- Lower half of a slide-in battery case for a toy quadcopter; the lid joins it 6.2 mm above the floor.
- Datum: middle of the nose face at floor level; y toward the tail, z up.
- Cell: soft pouch, 25 x 42 x 8 mm, from y 8.
- Two-pole socket, 9 x 5.5 x 4.5 mm: from y 0.9, z 2.7. The aircraft's two fixed blades, 0.5 mm thick and 4 mm apart, enter it through the nose at z 4.0 to 5.9.
- Aircraft tunnel: 28.1 mm wide up to y 42; behind that the tail may be 31.5 mm wide. Overall length up to 70 mm.
- Sprung catch in the tunnel's floor: a 7 mm wide ridge, crest 0.1 mm below the case, holding face at y 41.6, sloped 55°.
- Pulled out by thumb and finger, about 8 N.
- 100,000 a year.

The pouch must not be pinched or pierced, and the blades must find the socket unseen. I mould a tub in ABS with 0.9 mm walls. ABS welds cleanly to a lid of the same plastic, so there are no screws near the cell.

The nose has two funnels that narrow from about 2.1 to 1 mm and lead the blades in. They are open at the seam, so the mould's core forms them without a slide. Low seats hold the socket, and a cross rib behind it keeps the pouch off its corners.

The body is 27.8 mm wide for the tunnel. The tail widens to 31 mm and ends at y 65.5, which leaves something to grip. Four low ribs under it give the thumb a hold.

A tooth 6 mm wide hangs 1.1 mm below the floor. Its 20° front slope pushes the catch down on the way in. Its 55° back matches the holding face, so a firm pull releases it.

The part in FreeCAD (millimetres):

```python
"""Battery base, drawn where it sits in the aircraft: the brief's datum is at (0, 5, 12.8) here."""

import math
import FreeCAD as App
import Part
from FreeCAD import Vector

PACK_WALL = 0.9
SLIP = 0.1
PACK_HALF, PACK_Y, PACK_Z, PACK_SEAM = 13.9, 5, (12.8, 23.8), 19
TAIL_HALF, TAIL_Y, TAIL_TOP = 15.5, (47, 70.5), 28.8
CELL, CELL_AT = (25, 42, 8), (0, 34, PACK_Z[0] + PACK_WALL + 0.05)  # 802542 pouch
SOCKET, SOCKET_Z, BLADE_PITCH = (9, 5.5, 4.5), 15.5, 4
GRIP_YS = (57, 60, 63, 66)
CATCH_Y = 46.6
CATCH_RIDGE = 3.5
CATCH_DEPTH = 1.1
CATCH_HOLD = 55
CATCH_LEAD = 20


def slab(xs, ys, zs):
    return Part.makeBox(*(abs(b - a) for a, b in (xs, ys, zs)), Vector(min(xs), min(ys), min(zs)))


def slope(degrees):
    return math.tan(math.radians(degrees))


def outline(points):
    """A closed wire through the points."""
    corners = [Vector(*p) for p in points]
    return Part.makePolygon(corners + corners[:1])


def rib(xs, ys, tip, root, draft=0.6):
    """A rib that spans xs and ys at the height tip, and thickens toward its root."""
    (x0, x1), (y0, y1), grow = sorted(xs), sorted(ys), abs(tip - root) * slope(draft)
    return Part.makeLoft([outline([(x0 - g, y0 - g, z), (x1 + g, y0 - g, z), (x1 + g, y1 + g, z), (x0 - g, y1 + g, z)]) for g, z in ((grow, root), (0, tip))], True, True)


def tub(half, ys, rim, end, corner, edge):
    """A drafted block with round corners, from its rim to a face with a rounded edge."""
    (y0, y1), shrink = ys, abs(end - rim) * slope(1)
    x, near, far = half - corner, y0 + corner, y1 - corner
    along = Part.Face(outline([(-x, y0, rim), (-x, y1, rim), (-x, y1 - shrink, end), (-x, y0 + shrink, end)])).extrude(Vector(2 * x, 0, 0))
    across = Part.Face(outline([(-half, near, rim), (half, near, rim), (half - shrink, near, end), (-half + shrink, near, end)])).extrude(Vector(0, far - near, 0))
    # quarter cones round the corners
    (low, r_low), (high, r_high) = sorted([(rim, corner), (end, corner - shrink)])
    rounds = []
    for i, (cx, cy) in enumerate([(x, far), (-x, far), (-x, near), (x, near)]):
        center = Vector(cx, cy, low)
        cone = Part.makeCone(r_low, r_high, high - low, center, Vector(0, 0, 1), 90)
        rounds.append(cone.rotated(center, Vector(0, 0, 1), 90 * i))
    block = along.multiFuse([across] + rounds).removeSplitter()
    return block.makeFillet(edge, [e for e in block.Edges if abs(e.CenterOfMass.z - end) < 1e-3])


def pack(side, wall=0.0):
    """One half of the battery's case with its tail; with a wall, the room inside."""
    body, tail = (PACK_Z[1], TAIL_TOP) if side > 0 else (PACK_Z[0], PACK_Z[0])
    main = tub(PACK_HALF - wall, (PACK_Y + wall, TAIL_Y[0] + 8), PACK_SEAM, body - side * wall, 2.5 - wall, 1.6 - wall)
    rear = tub(TAIL_HALF - wall, (TAIL_Y[0] + wall, TAIL_Y[1] - wall), PACK_SEAM, tail - side * wall, 5.5 - wall, (3.8 if side > 0 else 2.3) - wall)
    return main.fuse(rear).removeSplitter()


def blade_slots():
    """Two funnels in the pack's nose find the plug's blades."""
    points = [(1.3, -0.3), (0.5, PACK_WALL - 0.2), (0.5, PACK_WALL + 0.3), (-0.5, PACK_WALL + 0.3), (-0.5, PACK_WALL - 0.2), (-1.3, -0.3)]
    z = SOCKET_Z + 0.6
    return [Part.Face(outline([(side * BLADE_PITCH / 2 + x, PACK_Y + y, z) for x, y in points])).extrude(Vector(0, 0, PACK_SEAM - z)) for side in (1, -1)]


front, floor, half = PACK_Y + PACK_WALL, PACK_Z[0], SOCKET[0] / 2
back = front + SOCKET[1]
part = pack(-1).cut(pack(-1, PACK_WALL))
ribs = [rib((side * (half - 0.7), side * (half + PACK_WALL)), (front - 0.3, back + 0.6), SOCKET_Z + 1.5, floor + 0.7) for side in (1, -1)]  # seats of the socket
ribs.append(rib((-half - 1.5, half + 1.5), (back + 0.05, back + PACK_WALL + 0.15), CELL_AT[2] + CELL[2], floor + 0.7))  # shields the pouch
part = part.multiFuse(ribs).removeSplitter()
part = part.cut(slab((-half, half), (front, back), (SOCKET_Z, PACK_SEAM)))
for slot in blade_slots():
    part = part.cut(slot)

# the tooth that the catch holds
heel = CATCH_Y + SLIP / slope(CATCH_HOLD)
tip = heel - CATCH_DEPTH / slope(CATCH_HOLD)
x = CATCH_RIDGE - 0.5
tooth = Part.Face(outline([(-x, heel, floor), (-x, tip - 0.4 - CATCH_DEPTH / slope(CATCH_LEAD), floor), (-x, tip - 0.4, floor - CATCH_DEPTH), (-x, tip, floor - CATCH_DEPTH)])).extrude(Vector(2 * x, 0, 0))
grip = [rib((-9, 9), (y - 0.45, y + 0.45), floor - 0.5, floor, 20) for y in GRIP_YS]  # thumb grip

result = part.multiFuse([tooth] + grip).removeSplitter()
Part.show(result)
```
